Design the sliding rod that carries one side of a cart's bumper bar. Distances are from the front face of the post that guides it, with forwards positive.

It runs in two plastic bushes with a 20 mm bore, whose flange faces lie at +1.5 and -41.5 mm. It must stop against the front flange, 30 mm across, after 30 mm of travel. The bar is a 30 mm tube with 2 mm walls, its centre at +77, entered through an 18 mm hole and held by an upright 6 mm pin. The bar tilts by up to 2° when one side goes in alone, and the pins' spacing changes by 0.6 mm.

Behind the post, a bought collar 14 mm long with an M6 set screw sits with its middle at -67. An 18.5 mm plastic spacer on the rod, between the rear flange and the collar, stops the rod at rest against its return spring. The collar must not slip under an estimated 6 kN jerk. The return spring has a 23 mm bore, and its seat reaches forward to -122. Dry workshop; 480 a year.

All of this is round and in line, so it is turned from S355 bar and blackened. The shank is 19.8 mm for the 20 mm bushes. At +31.5 it steps up to a 25 mm head, which meets the bush's flange after exactly 30 mm.

The head ends at +61.4, 0.6 mm short of the tube. A push takes up 0.4 mm of play at the pin and leaves 0.2 mm, while at 2° the tube comes 0.44 mm closer at the edge of the head. So from about 0.9° the tube bears on that edge. It then moves forward by 0.24 mm within the pin's play, so the bar still tilts to 2° without binding. A 16 mm spigot goes on into the tube to +86. Its cross hole is 6.8 mm for the 6 mm pin, which takes up the change in spacing.

A set screw on a plain shaft would slip under 6 kN. So the shank has a 6.2 mm seat drilled 5.6 mm deep at -67, and the screw enters it and holds by its shank. The tail ends at -90. Fully pushed in it reaches -120, inside the spring and 2 mm short of its seat.

The model, in FreeCAD:

```python
"""Plunger."""

import FreeCAD as App
import Part
from FreeCAD import Vector

SKIN = 2
TUBE = 40
BUMPER_D = 30
BUMPER_OUT = 75
STROKE = 30
PLUNGER_D = 19.8
PLUNGER_HEAD_D = 25
PLUNGER_TAIL = 90
SPIGOT_D = 16
SPIGOT_PAST = 9
PIN_D, PIN_PLAY, SLEW_GAP = 6, 0.8, 0.6  # the tube floats on pins in its plungers, so that neither their pitch nor a push at a corner jams them
PIN_OUT = SKIN + BUMPER_OUT
PLUNGER_FACE, PLUNGER_TIP = PIN_OUT - BUMPER_D / 2 - SLEW_GAP, PIN_OUT + SPIGOT_PAST
PLAIN_BUSH_T = 1.5
COLLAR_L = 14
SPACER_L = 18.5
COLLAR_Z = -TUBE - PLAIN_BUSH_T - SPACER_L - COLLAR_L
SCREW_SEAT_D = 6.2
SCREW_SEAT_DEPTH = 5.6


def turned(*outline):
    """A body of revolution about z from its (radius, z) corners."""
    points = [Vector(x, 0, z) for x, z in outline]
    face = Part.Face(Part.makePolygon(points + points[:1]))
    return face.revolve(Vector(0, 0, 0), Vector(0, 0, 1), 360)


SCREW_SEAT = App.Placement(Vector(PLUNGER_D / 2, 0, COLLAR_Z + COLLAR_L / 2), App.Rotation(Vector(0, 1, 0), -90))

r, head, tip, shoulder = PLUNGER_D / 2, PLUNGER_HEAD_D / 2, SPIGOT_D / 2, PLAIN_BUSH_T + STROKE
plunger = turned((0, -PLUNGER_TAIL), (r - 1, -PLUNGER_TAIL), (r, 1 - PLUNGER_TAIL), (r, shoulder), (head, shoulder), (head, PLUNGER_FACE), (tip, PLUNGER_FACE),
                 (tip, PLUNGER_TIP - 1), (tip - 1, PLUNGER_TIP), (0, PLUNGER_TIP))
pin_hole = Part.makeCylinder((PIN_D + PIN_PLAY) / 2, PLUNGER_HEAD_D, Vector(0, head, PIN_OUT), Vector(0, -1, 0))
screw_seat = turned((0, 0), (SCREW_SEAT_D / 2, 0), (SCREW_SEAT_D / 2, SCREW_SEAT_DEPTH - 0.3 * SCREW_SEAT_D), (0, SCREW_SEAT_DEPTH))
screw_seat = screw_seat.transformed(SCREW_SEAT.toMatrix())

result = plunger.cut(pin_hole).cut(screw_seat)
Part.show(result)
```
